Under the four studs that carry an aerator's drive head, the float's deck is only a 0.9 mm plastic skin. Please design the piece that goes between studs and skin.

Datum: the deck's top and the float's centre. A round rim, 68 mm outside, stands 4 mm out of the deck at the centre. The studs are on a 90 mm circle at 90° spacing. Each has a hexagon shoulder, 10 mm across flats, and an M6 shank that runs 16 mm down from it. The shank passes through your piece and the skin into a 16 mm plastic pillar, and needs at least 12 mm in there.

Each stud clamps down firmly and may also push sideways with 22 N. The place is always wet, in sun, at 0 to 45 °C. Quantity: 100 a year.

A 10 mm hexagon bears on only about 50 mm² round its hole, which would bite into a thin skin. The piece spreads that pressure. Phenolic laminate is stiff, does not rust in constant wet, and is routed from sheet without a tool of its own.

It is one ring with four ears, so it goes on as a single part. Each ear is 18 mm across. It covers the whole 16 mm pillar under the skin and gives about 220 mm² of bearing. The ring between the ears is 78 mm outside and 68.4 mm inside, so it slips over the rim with 0.2 mm all round. Radii of 4 mm blend ears and ring.

At 2 mm thick it leaves 13.1 mm of shank for the pillar. The stud holes are 6.6 mm, ordinary clearance for M6.

The part in FreeCAD (millimetres):

```python
"""Base disc. Spreads the studs' load over the deck."""

import math
import FreeCAD as App
import Part
from FreeCAD import Vector

BOND_PLAY = 0.2
WELL_D = 68
DISC_D, DISC_T, DISC_EAR_D, DISC_BLEND = 78, 2, 18, 4
STUD_PCD = 90
STUDS = 4
CLEAR = {4: 4.5, 6: 6.6}


def turned(x, y, angle):
    a = math.radians(angle)
    return Vector(x * math.cos(a) - y * math.sin(a), x * math.sin(a) + y * math.cos(a), 0)


def circle_of(pcd, count, start=0):
    return [turned(pcd / 2, 0, start + 360 * k / count) for k in range(count)]


STUD_PLACES = circle_of(STUD_PCD, STUDS)


def disc_outline():
    disc_r, ear_r, stud_r = DISC_D / 2, DISC_EAR_D / 2, STUD_PCD / 2

    # Centre of the blend that touches both the disc and the ear on +x
    to_disc, to_ear = disc_r + DISC_BLEND, ear_r + DISC_BLEND
    x = (to_disc**2 + stud_r**2 - to_ear**2) / (2 * stud_r)
    centre = Vector(x, math.sqrt(to_disc**2 - x**2), 0)
    ear = Vector(stud_r, 0, 0)

    on_disc = centre * (disc_r / to_disc)
    on_ear = ear + (centre - ear) * (ear_r / to_ear)
    inward = (on_disc - centre) + (on_ear - centre)
    on_blend = centre + inward * (DISC_BLEND / inward.Length)

    edges = []
    step = 360 / STUDS
    for k in range(STUDS):
        angle = k * step
        low_disc, low_blend, low_ear = [turned(p.x, -p.y, angle) for p in (on_disc, on_blend, on_ear)]
        high_disc, high_blend, high_ear = [turned(p.x, p.y, angle) for p in (on_disc, on_blend, on_ear)]
        tip = turned(stud_r + ear_r, 0, angle)
        between = turned(disc_r, 0, angle + step / 2)
        next_disc = turned(on_disc.x, -on_disc.y, angle + step)
        edges += [
            Part.Arc(low_disc, low_blend, low_ear).toShape(),
            Part.Arc(low_ear, tip, high_ear).toShape(),
            Part.Arc(high_ear, high_blend, high_disc).toShape(),
            Part.Arc(high_disc, between, next_disc).toShape(),
        ]
    return Part.Face(Part.Wire(edges))


disc = disc_outline().extrude(Vector(0, 0, DISC_T))
disc = disc.cut(Part.makeCylinder((WELL_D + 2 * BOND_PLAY) / 2, DISC_T))
for place in STUD_PLACES:
    disc = disc.cut(Part.makeCylinder(CLEAR[6] / 2, DISC_T, place))

result = disc
Part.show(result)
```
